- Yearly need: 400.
- Job: close the round opening on top of a robot arm's rotating shoulder turret. Fitters reach the cables and bolts inside through it.
- Datum: centre of the opening, which is 126 mm across, in a flat face about 175 mm across.
- Six M4 threads, 8.5 mm deep, on a 141 mm circle, the first at 30 degrees from the arm's forward direction.
- A rubber gasket, 156 mm outside and 126 mm inside, is squeezed from 1 to 0.8 mm under it.
- The cables inside stay below the face.
- It carries no working load. The air is dry and dusty, and the lid is in plain view.

Nothing inside reaches the face, so a flat disc is enough and needs no casting or forming. It is laser cut from 5052 sheet and painted; aluminium won't rust where the paint is scratched by a screwdriver.

The disc is 156 mm across, the same as the gasket, so the rubber is covered to its edge. It overlaps the opening by 15 mm all round.

Six 4.5 mm holes on the 141 mm circle give M4 screws half a millimetre of play. The screws stand 70 mm apart, and between them the lid alone must keep the gasket squeezed. I choose 4 mm of thickness to keep it flat over that span. The hole edges lie 5.25 mm inside the rim.

CAD program (OpenSCAD, mm):

```openscad
// Turret lid. z = 0 is its underside, which lies on the squeezed gasket, 0.8 mm above the face round the opening; x points forward.

$fn = 192;

eps = 0.01;

LID = 156;
LID_THICK = 4;
LID_SCREWS = 6;
LID_SCREW_CIRCLE = 141;
LID_SCREW_START = 30;
CLEAR_M4 = 4.5;

// Children evenly spaced on a bolt circle.
module ring(circle, count, start = 0) {
    for (k = [0 : count - 1])
        rotate([0, 0, start + k * 360 / count])
            translate([circle / 2, 0, 0])
                children();
}

difference() {
    cylinder(d = LID, h = LID_THICK);
    ring(LID_SCREW_CIRCLE, LID_SCREWS, LID_SCREW_START)
        translate([0, 0, -eps])
            cylinder(d = CLEAR_M4, h = LID_THICK + 2 * eps);
}
```
